- Joins a servo motor to the steel flange that carries a robot's shoulder reducer, centres the two, and keeps the reducer's grease out of the motor.
- Datum: the motor's face, z = 0, the reducer above it.
- Motor: 0.95 kg, hanging; peak 1.9 N m; pilot 50 x 3 mm; shaft 14 mm; four 4.5 mm holes on a 70 mm circle, at 45° to the axes.
- Steel flange: bore 65 H7; its underside, with four M4 threads on a 94 mm circle at 0° and 90°, lies 11 mm below the reducer's face. That face must stand at z = 18.
- The joined unit is lowered through a 106 mm hole.
- Seals in stock: shaft seal 14 x 24 x 7, O-rings 62 x 1.5 and 50 x 1.5.
- Yearly need: 3,000.

The reducer's face at 18 less the steel flange's 11 leaves a disc 7 mm thick. I turn it from aluminium 6061-T6 bar: every fit is round, and the load is under a kilogram of motor and 1.9 N m.

The disc is 103 mm across, so it passes the 106 mm hole. A spigot of 64.97 mm runs up to z = 15 and centres in the 65 mm bore. On the other side a 50.03 mm recess, 3.5 mm deep, takes the motor's pilot.

Grease has two ways out of the reducer, and a third behind the shaft seal. Each has its own seal:
- Along the shaft: the shaft seal is pressed in from the motor's side against a 1.5 mm shoulder, its lip toward the grease.
- Round the spigot: a groove 1.2 mm deep squeezes the 1.5 mm cord by a fifth.
- Round the pilot: a 54 mm counterbore, 1.15 mm deep, holds the smaller ring, for grease that has passed the shaft seal.

The motor's four screws enter M4 threads through the disc, just outside the spigot.

The part in CadQuery (millimetres):

```python
"""Shoulder motor flange."""

import math
import cadquery as cq

CLEAR = {3: 3.4, 4: 4.5, 5: 5.5, 8: 9}
LEAD = 0.5  # lead-in chamfer of bores and spigots
PLAY = 0.03  # on the diameter, between each pilot and its bore


def polar(r, degrees, centre=(0, 0)):
    return centre[0] + r * math.cos(math.radians(degrees)), centre[1] + r * math.sin(math.radians(degrees))


def circle_of(count, r, start=0, centre=(0, 0)):
    return [polar(r, start + k * 360 / count, centre) for k in range(count)]


SEAL_GROOVE_W, SEAL_GROOVE_DEPTH = 2, 1.15  # for a cord of 1.5
SERVO_200 = dict(size=60, lug=6, frame=66, brake=0, length=92, pilot=50, pilot_l=3, pcd=70, shaft=14, shaft_l=35, flat=1, flat_l=17, stator=50, rotor=31, holes=(45, 135, 225, 315))


def servo_bolts(servo):
    return [polar(servo["pcd"] / 2, a) for a in servo["holes"]]


RING_BORE = 65
FLANGE_T = 7
FLANGE_BORE = 40
FLANGE1 = dict(od=103, bolt_r=47, spigot=RING_BORE, length=15, ring=62)
FLANGE_GROOVE_W, FLANGE_GROOVE_DEPTH, FLANGE_GROOVE_BACK = 2, 1.2, 4  # the groove starts this far from the spigot's end
PILOT_GLAND_D = SERVO_200["pilot"] + 2 * SEAL_GROOVE_W  # for an O-ring round the motor's pilot
LIP_SEAL_D = 24
LIP_SEAT_L = 7.5
LIP_SHOULDER_D = 20
LIP_SHOULDER_T = 1.5
PILOT_RECESS = SERVO_200["pilot_l"] + 0.5
LIP_SEAT_Z = PILOT_RECESS + LIP_SEAT_L


def flange_bolts(flange):
    return circle_of(4, flange["bolt_r"])


def section(*points):
    """Half a section through the z axis, from (r, z) points."""
    return cq.Workplane("XZ").polyline(points).close()


def rounds(places, d, z0, z1):
    return cq.Workplane("XY", origin=(0, 0, z0)).pushPoints(places).circle(d / 2).extrude(z1 - z0)


def bore(at, d, mouth_z, floor_z):
    """A machined bore with a lead-in at its mouth."""
    way = math.copysign(1, mouth_z - floor_z)
    tool = section((0, floor_z), (d / 2, floor_z), (d / 2, mouth_z - way * LEAD), (d / 2 + LEAD + 0.6, mouth_z + way * 0.6), (0, mouth_z + way * 0.6)).revolve(360, (0, 0, 0), (0, 1, 0))
    return tool.translate((*at, 0))


O = [(0, 0)]
flange = FLANGE1

r, spigot, length = flange["od"] / 2, (flange["spigot"] - PLAY) / 2, flange["length"]
groove, root = length - FLANGE_GROOVE_BACK, flange["spigot"] / 2 - FLANGE_GROOVE_DEPTH

result = (
    section((0, 0), (r - LEAD, 0), (r, LEAD), (r, FLANGE_T - LEAD), (r - LEAD, FLANGE_T), (spigot, FLANGE_T), (spigot, groove), (root, groove), (root, groove + FLANGE_GROOVE_W),
            (spigot, groove + FLANGE_GROOVE_W), (spigot, length - LEAD), (spigot - LEAD, length), (0, length))
    .revolve(360, (0, 0, 0), (0, 1, 0))
    .cut(rounds(O, LIP_SHOULDER_D, 0, length))
    .cut(rounds(O, FLANGE_BORE, LIP_SEAT_Z + LIP_SHOULDER_T, length))
    .cut(rounds(O, SERVO_200["pilot"] + PLAY, 0, PILOT_RECESS))
    .cut(bore((0, 0), LIP_SEAL_D, PILOT_RECESS, LIP_SEAT_Z))
    .cut(rounds(O, PILOT_GLAND_D, 0, SEAL_GROOVE_DEPTH))
    .cut(rounds(flange_bolts(flange), CLEAR[4], 0, FLANGE_T))
    .cut(rounds(servo_bolts(SERVO_200), 4, 0, FLANGE_T))
)
```
